This is the moving column of a 20 t hydraulic jack. Heights are from its lower end.

- It slides in a 53.1 mm guide bore, through an O-ring.
- A foot is pressed into its lower end. The foot's spigot is 44.04 mm across and runs from 0.5 to 20.5 mm; its end face is 43.5 mm across.
- With the jack down, all 196 kN passes through that end face. Raised on oil, 129 kN of it comes through a bush against the lower end, which bears out to 58 mm.
- A Tr36 x 6 screw enters from above. Its saddle seats at 180.9 mm, and its thread starts 9 mm below the saddle.
- A stop ring, 36 mm over its lugs, sits 108 mm below the saddle. It is fitted from below before the foot, and must stop the screw after 60 mm.
- 20,000 a year.

The screw and its ring make this a hollow part, open below until the foot goes in. I turn it from quenched and tempered 42CrMo4 hollow bar, yield about 650 MPa, and grind the outside to 53 mm for the seal.

The ring sits 108 mm down and may rise 60, so the nut is the top 48 mm. Below it a 38 mm chamber lets the 36 mm ring pass. The chamber can't be much wider, because its lower ledge carries the load: between 43.5 and 38 mm there are 352 mm², which bear 557 MPa. The wall beside the chamber has 1,072 mm² and carries 183 MPa.

Just off its seat the screw has 39 mm of thread engaged, 6.5 turns at 97 MPa. The spigot's bore is 44 mm, for 0.04 mm of press fit, with a lead-in at its mouth. The top edge is chamfered so that the O-ring slides over it.

The model, in CadQuery:

```python
"""Ram."""

import math
import cadquery as cq

CLOSED_H = 242
FLOOR_Z = 24
SUMP_H = 2.5
RAM_D = 53
SPIGOT_D, SPIGOT_L, SPIGOT_SUNK = 44, 20, 0.5  # the foot is pressed into the hollow ram, against a shoulder
CLIP_Z = 3
CLIP_W = 1.6
SEAL_H = 7
BUSH_H = 16
SADDLE_H = 12
SCREW_D, LEAD, THREAD_DEPTH, THREAD_TIP = 36, 6, 3.5, 2.1  # Tr36 x 6
NUT_H, CHAMBER_D = 48, 38  # the stop ring is fitted through the chamber, before the foot closes it
SEAL_Z = CLIP_Z + CLIP_W
PISTON_H = SEAL_Z + SEAL_H + BUSH_H
SUMP_Z = FLOOR_Z - SUMP_H
RAM_Z = SUMP_Z + PISTON_H
RAM_L = CLOSED_H - SADDLE_H - RAM_Z
NUT_BORE = SCREW_D - LEAD
NUT_Z = RAM_L - NUT_H
RAM_OUTLINE = [(RAM_D, 0), (RAM_D, RAM_L - 2), (RAM_D - 1.5, RAM_L)]
RAM_INSIDE = [(SPIGOT_D + 1, 0), (SPIGOT_D, 0.5), (SPIGOT_D, SPIGOT_SUNK + SPIGOT_L), (CHAMBER_D, SPIGOT_SUNK + SPIGOT_L), (CHAMBER_D, NUT_Z),
              (NUT_BORE, NUT_Z), (NUT_BORE, RAM_L - 1), (NUT_BORE + 2, RAM_L)]


def half(*points):
    """Half a section through (diameter, height) points, to revolve about z."""
    return cq.Workplane("XZ").polyline([(d / 2, z) for d, z in points]).close()


def thread_turn(root, crest):
    """One turn of a trapezoidal groove, from z = 0 on +x."""
    flank = abs(crest - root) / 2 * math.tan(math.radians(15))
    section = half((root, -THREAD_TIP / 2), (crest, -THREAD_TIP / 2 - flank), (crest, THREAD_TIP / 2 + flank), (root, THREAD_TIP / 2))
    helix = cq.Wire.makeHelix(LEAD, LEAD, root / 2)
    return section.sweep(helix, isFrenet=True, combine=False, clean=False).val()


turn = thread_turn(NUT_BORE + 2 * THREAD_DEPTH, NUT_BORE - 1)
ram = half(*RAM_OUTLINE, *RAM_INSIDE[::-1]).revolve(360, (0, 0, 0), (0, 1, 0))
for k in range(-1, NUT_H // LEAD + 1):
    ram = ram.cut(turn.moved(cq.Location((0, 0, NUT_Z + k * LEAD))))

result = ram
```
